A pool robot needs lift low on each side, inside a hollow side panel. Design the float: at least 0.8 litres, at 10 m depth, without soaking up water.

The datum is the outer face of the upright web that carries the panel. x runs forward from the web's middle on the right side, heights from its lower flange. The left side is the right one turned half round, and takes the same float.

- Flanges: at heights 0 and 109.5, x ±46, standing out 56.5 mm. Screw tips poke 3 mm through the lower and 2.5 mm through the upper at x ±34.
- Panel: inner face 72.5 mm out, rim 14.5 mm out. Its inner half width is 76 at height 5, 66 at 48 and 92 at 112, narrowing outward by 0.7°. The cavity runs from height -3 to 113.
- A stay with screws fills x 8.5 to 88, up to 19.3 mm out.
- Two screw heads at x -17 stand 2.8 mm out.
- Behind the rim, the space is free back to x -70.

We need 3,000 a year.

A hollow float would leak after the first crack. Rigid closed-cell foam keeps its lift when damaged, and at 10 m it only has to bear 0.1 MPa. It rises in a shut mould, so the block can take the panel's waisted shape directly, with 1° of draft.

The main block is 52 mm thick, from just outside the stay to 0.2 mm short of the panel's face. Behind the stay's rear edge there is unused room, so a 68 x 94 mm block reaches back to 3 mm from the web, just clear of the two screw heads. Together they make about 0.9 litres.

Between the flanges the foam is cut to their spacing. Beyond their ends it stands 2.5 to 3 mm taller, and these lips straddle the flanges and stop the float from sliding along. Four notches, 14 mm wide, clear the screw tips. Nothing fastens it; panel and web shut it in.

The model, in FreeCAD:

```python
"""Pod float. Fills the panel. Its lips straddle the pod frame's flanges, and beside the stay it reaches back to the frame's web.

Drawn where the right one stands in the robot, z up and -y outward: the web's outer face lies at y = -131.5, and the brief's height 0 at z = 57.
"""

from math import radians, tan
import FreeCAD as App
import Part
from FreeCAD import Vector

PANEL_FACE = 207
PANEL_BACK = 146
PANEL_WALL = 3
PANEL_LOW = 54
PANEL_TOP = 172.5
PANEL_EDGE = ((79, 62), (69, 105), (101, PANEL_TOP + 0.5))  # the waist, from below
FRAME_T = 3
FRAME_X = 46
FRAME_IN = 128.5
FRAME_TOP = 169.5
POD_SCREW_X = 34
POD_SCREW_Y = 174
SIDE = App.Placement(Vector(), App.Rotation(Vector(1, 0, 0), 90))  # the right side: x forward, y up, z outward


def rectangle(w, h, r, z):
    """A rectangle's wire around the z axis, its corners rounded by r."""
    x, y = w / 2 - r, h / 2 - r
    corners = [Vector(x, y, z), Vector(-x, y, z), Vector(-x, -y, z), Vector(x, -y, z)]
    if not r:
        return Part.makePolygon(corners + corners[:1])
    arcs = [Part.makeCircle(r, c, Vector(0, 0, 1), 90 * i, 90 * i + 90) for i, c in enumerate(corners)]
    edges = []
    for i, arc in enumerate(arcs):
        after = arcs[(i + 1) % 4]
        edges += [arc, Part.makeLine(arc.valueAt(arc.LastParameter), after.valueAt(after.FirstParameter))]
    return Part.Wire(edges)


def slab(places, w, h, z0, z1, draft=0, r=0):
    """Blocks, ribs or pockets, w by h at z0 and narrowing toward z1."""
    d = lean(abs(z1 - z0), draft)
    block = Part.makeLoft([rectangle(w, h, r, z0), rectangle(w - 2 * d, h - 2 * d, r - d if r else 0, z1)], True, True)
    return [block.translated(Vector(x, y, 0)) for x, y in places]


def lean(height, angle=0.5):
    return height * tan(radians(angle))


POD_SCREWS = [(s * POD_SCREW_X, -POD_SCREW_Y) for s in (-1, 1)]
POD_FLOAT_IN, POD_FLOAT_OUT = PANEL_BACK + 6, PANEL_FACE - PANEL_WALL - 0.2


def panel_view(t, low):
    """The waisted outline at the back of the panel, t inside it."""
    start, waist, end = [Vector(x, z, 0) for x, z in PANEL_EDGE]
    side = Part.Circle(start, waist, end)
    c, radius = side.Center, side.Radius

    # centres of the corner fillets, tangent to the waist
    r_top, r_low = 4, 12
    z = end.y - r_top
    top = Vector(c.x - ((radius + r_top) ** 2 - (z - c.y) ** 2) ** 0.5, z, 0)
    x = start.x - r_low
    bottom = Vector(x, c.y - ((radius + r_low) ** 2 - (c.x - x) ** 2) ** 0.5, 0)

    def corner(centre, r, out):
        """The fillet's end on the straight edge, its middle and its end on the waist."""
        inward = (c - centre).normalize()
        middle = (inward + out).normalize()
        return centre + out * r, centre + middle * r, centre + inward * r

    top_line, top_mid, top_side = corner(top, r_top, Vector(0, 1, 0))
    low_line, low_mid, low_side = corner(bottom, r_low, Vector(1, 0, 0))
    foot = Vector(start.x, low, 0)

    def flip(p):
        return Vector(-p.x, p.y, 0)

    right = [
        Part.makeLine(foot, low_line),
        Part.Arc(low_line, low_mid, low_side).toShape(),
        Part.Arc(low_side, waist, top_side).toShape(),
        Part.Arc(top_side, top_mid, top_line).toShape(),
    ]
    left = [
        Part.Arc(flip(top_line), flip(top_mid), flip(top_side)).toShape(),
        Part.Arc(flip(top_side), flip(waist), flip(low_side)).toShape(),
        Part.Arc(flip(low_side), flip(low_mid), flip(low_line)).toShape(),
        Part.makeLine(flip(low_line), flip(foot)),
    ]
    view = Part.Wire(
        right + [Part.makeLine(top_line, flip(top_line))] + left + [Part.makeLine(flip(foot), foot)]
    )
    if t:
        view = view.makeOffset2D(-t).Wires[0]
    return view


low, high, flare = PANEL_LOW + FRAME_T, FRAME_TOP - FRAME_T, 2 * lean(POD_FLOAT_OUT - POD_FLOAT_IN, 1)

inner = panel_view(PANEL_WALL + 0.5, PANEL_LOW - PANEL_WALL)
outer = inner.makeOffset2D(-lean(POD_FLOAT_OUT - POD_FLOAT_IN, 1), 2).Wires[0]
block = Part.makeLoft(
    [inner.translated(Vector(0, 0, POD_FLOAT_IN)), outer.translated(Vector(0, 0, POD_FLOAT_OUT))], True, True
)
pockets = slab([(0, low - 5), (0, high + 5)], 2 * FRAME_X + 0.6 + flare, 10 + flare, POD_FLOAT_OUT, POD_FLOAT_IN, 1)
pockets += slab([(x, z) for x, _ in POD_SCREWS for z in (low, high)], 14, 13, POD_FLOAT_OUT, POD_FLOAT_IN, 1)
for pocket in pockets:
    block = block.cut(pocket)
for rib in slab([(-28, (low + high) / 2)], 68, high - low - 16, POD_FLOAT_IN, FRAME_IN + 2 * FRAME_T, 1, 4):
    block = block.fuse(rib)

result = block.removeSplitter().transformed(SIDE.toMatrix())
Part.show(result)
```
